On supplies without earth, an electrician must part a drive's interference filter from earth, from outside and with a small screwdriver. One screw makes or breaks each link. In mm inward from the face of the earthed nut it runs in:

- Nut: M3 thread from 0.5 to 3.4, wider at the mouth.
- Live contact: a sprung fork at 11.6 to 12.4 with a slot 2.1 wide. It needs a round pin that spreads each tine by 0.1.
- A spring washer, 5.5 across, bore 2.75, 0.7 thick when flat, must stay on the screw.
- Housing: an 8.5 hole; its outer face is 3.3 outside the nut, and the head must not project.
- When undone, the earth must break last, with at least 8 of air to the fork by then.
- Surges and filter current only.
- Two in each drive, 100,000 a year.

The order of breaking sets the lengths. Tightened, the thread reaches 11.0 mm past the nut's face, just short of the fork, and a pin of 2.3 mm carries on through it. Undone, the pin leaves the fork after 1.7 mm, but the thread leaves the nut only after 11.0 − 0.5 = 10.5 mm. The tip is then 8.1 mm from the live fork.

The pin is thin enough to pass the nut's thread, whose core is about 2.46 mm, and thick enough to spread the 2.1 mm slot. Its tapered point opens the tines.

The screw is cold-headed from C10C steel, its thread is rolled, and it is zinc plated. Under the head a neck of 2.68 mm stays plain. The washer goes on before rolling, and the finished 3 mm thread is then too large for its 2.75 mm bore.

Washer and pan head together are 0.7 + 2.4 = 3.1 mm high, so they stay inside the housing's face.

CAD program (OpenSCAD, mm):

```openscad
// Side screw. Earthing screw; its head bears on z = 0, on the spring washer, pressed flat, and so 0.7 outside the nut's face, and -z points inward. It runs in an earthed nut, and its pin has drawn back into that nut before its thread lets go.

$fn = 96;
eps = 0.01;

// diameters and lengths; the point's length and slope
SIDE_NECK = [2.68, 1];
SIDE_THREAD = 11.7;
SIDE_PIN = [2.3, 2];
SIDE_POINT = [1, 20];
M3 = 3;
HEAD_M3 = [5.6, 2.4];

// Pan head with its upper edge rounded over half its height.
module pan_head(head, height) {
    radius = height / 2;
    steps = $fn / 4;
    rotate_extrude()
        polygon(concat(
            [[0, 0], [head / 2, 0]],
            [for (i = [0 : steps])
                [head / 2 - radius + radius * cos(90 * i / steps),
                 height - radius + radius * sin(90 * i / steps)]],
            [[0, height]]
        ));
}

// Cross recess, cut down from the top of the head.
module cross_recess(head, height) {
    for (angle = [0, 90])
        rotate([0, 0, angle])
            translate([-head / 4, -head / 16, height / 2])
                cube([head / 2, head / 8, height / 2 + eps]);
}

// Neck, thread, pin and point, from the head down.
module shank() {
    neck = SIDE_NECK[0] / 2;
    run_out = SIDE_NECK[1];
    pin = SIDE_PIN[0] / 2;
    pin_end = SIDE_THREAD + SIDE_PIN[1];
    point = SIDE_POINT[0];
    slope = SIDE_POINT[1];
    rotate_extrude()
        polygon([
            [0, eps],
            [0, -pin_end - point],
            [pin - point * tan(slope), -pin_end - point],
            [pin, -pin_end],
            [pin, -SIDE_THREAD],
            [M3 / 2, -SIDE_THREAD],
            [M3 / 2, -run_out],
            [neck, -run_out],
            [neck, eps]
        ]);
}

// Cross-recessed pan head screw: the head bears on z = 0.
difference() {
    union() {
        pan_head(HEAD_M3[0], HEAD_M3[1]);
        shank();
    }
    cross_recess(HEAD_M3[0], HEAD_M3[1]);
}
```
